- Protects the belt drive on the side of a welding robot's forearm from spatter, and hands from the belt.
- Datum: the bend axis on the forearm's milled side face; x toward the tool.
- Pulleys at x = 0 and −195, both 36 mm over the rim. The belt runs between them, 17 mm either side of the centre line. The tallest screw head stands 20 mm above the face.
- Open wells to be covered: 80 mm across at x = 0, and 76 mm at x = −195.
- The milled face round them ends in a 48 mm radius about each pulley's axis, and narrows to 72 mm across at x = −80.
- M3 threads, 7 mm deep, at (−238, 0), (−145, ±35), (−50, ±32) and (43, 0).
- IP54. The torch cable may rub or knock against it.
- 300 a year.

The cover is a shallow closed cup with a waisted outline: two ends of 48 mm radius, which overlap the wells, drawn in between them to follow the forearm. In A356 from a sand mould this shape costs one simple pattern. It also stands knocks better than thin sheet.

It is 26 mm deep with a 4 mm wall, so the roof clears the highest screw head by nearly 2 mm. Sides lean by 2° to leave the sand, and the outer edge is rounded so the cable slides over it.

Six round posts inside carry the screws. Their heads are sunk, with 14 mm of metal beneath, so an M3 by 20 takes 6 mm of thread. The posts stay 8 mm from the belt. The two end screws lie close to the outer skin, where a counterbore would leave a wall of about 1.2 mm. There I cut a 6 mm flute out to the side instead. The joint face is milled flat and set in liquid gasket.

CAD program (CadQuery, mm):

```python
"""Belt cover, drawn where it sits on the forearm: the bend axis is at x = 665, z = 0, and the milled face at y = 64."""

import math
import cadquery as cq

FOREARM_LENGTH = 665
CAST_COVER_WALL = 4
FORK_OUT = 64
FORK_R = 48
BEND_MOTOR_X = 470
CLEAR = {3: 3.4}


def tangents(circles, inset=0):
    """The straight runs (start, end) of a band laid round the circles."""
    runs = []
    for (x0, y0, r0), (x1, y1, r1) in zip(circles, circles[1:] + circles[:1]):
        a = math.atan2(y1 - y0, x1 - x0) - math.acos((r0 - r1) / math.hypot(x1 - x0, y1 - y0))
        runs.append([(x + (r - inset) * math.cos(a), y + (r - inset) * math.sin(a)) for x, y, r in ((x0, y0, r0), (x1, y1, r1))])
    return runs


def outline(circles, level, inset=0):
    """A closed wire of lines and arcs round the circles."""
    runs = tangents(circles, inset)
    wire = cq.Workplane("XZ", origin=(0, level, 0)).moveTo(*runs[0][0])
    for (_, end), (following, _) in zip(runs, runs[1:] + runs[:1]):
        wire = wire.lineTo(*end).tangentArcPoint(following, relative=False)
    return wire.close().val()


def slab(circles, start, end, edge, inset=0, draft=2):
    """An outline drawn along Y with draft: it narrows toward its end, where the edge is rounded."""
    lean = (end - start) * math.tan(math.radians(draft))
    solid = cq.Solid.makeLoft([outline(circles, start, inset), outline(circles, end, inset + lean)], True)
    return cq.Workplane(obj=solid).edges(">Y").fillet(edge)


FORK_WAIST = 36
BELT_SIDE = [(FOREARM_LENGTH, 0, FORK_R), (585, FORK_WAIST + 150, -150), (BEND_MOTOR_X, 0, FORK_R), (585, -FORK_WAIST - 150, -150)]
BELT_COVER_SCREWS = [(BEND_MOTOR_X - 43, 0), (520, -35), (520, 35), (615, -32), (615, 32), (FOREARM_LENGTH + 43, 0)]  # (x, z)
BELT_COVER_FLUTES = [(BEND_MOTOR_X - 43 - 5, 0), (FOREARM_LENGTH + 43 + 5, 0)]  # the end screws lie close to the cast skin

depth = 26  # it rises toward +y
grip = 14  # metal under the screw heads
rim, top = FORK_OUT - 2, FORK_OUT + depth  # 2 mm to mill off the joint face

# the cast skin, and the room inside it with a post round each screw
skin = slab(BELT_SIDE, rim, top, 5)
posts = (
    cq.Workplane("XZ", origin=(0, top, 0))
    .pushPoints(BELT_COVER_SCREWS)
    .circle(7)
    .extrude(top - rim + 1, taper=2)
)
room = slab(BELT_SIDE, rim, top - CAST_COVER_WALL, 2, CAST_COVER_WALL).cut(posts)
cover = skin.cut(room)

# joint face
cover = (
    cover.copyWorkplane(cq.Workplane("XZ", origin=(0, FORK_OUT, 0)))
    .moveTo((BEND_MOTOR_X + FOREARM_LENGTH) / 2, 0)
    .rect(FOREARM_LENGTH - BEND_MOTOR_X + 2 * FORK_R + 40, 140)
    .cutBlind(3)
)

# screws, counterbores and the flutes for the screw heads
result = (
    cover.copyWorkplane(cq.Workplane("XZ", origin=(0, top, 0)))
    .pushPoints(BELT_COVER_SCREWS)
    .circle(CLEAR[3] / 2)
    .cutThruAll()
    .pushPoints(BELT_COVER_SCREWS)
    .circle(6.5 / 2)
    .cutBlind(depth - grip)
    .pushPoints(BELT_COVER_FLUTES)
    .slot2D(10 + 6, 6)
    .cutBlind(depth - grip)
)
```
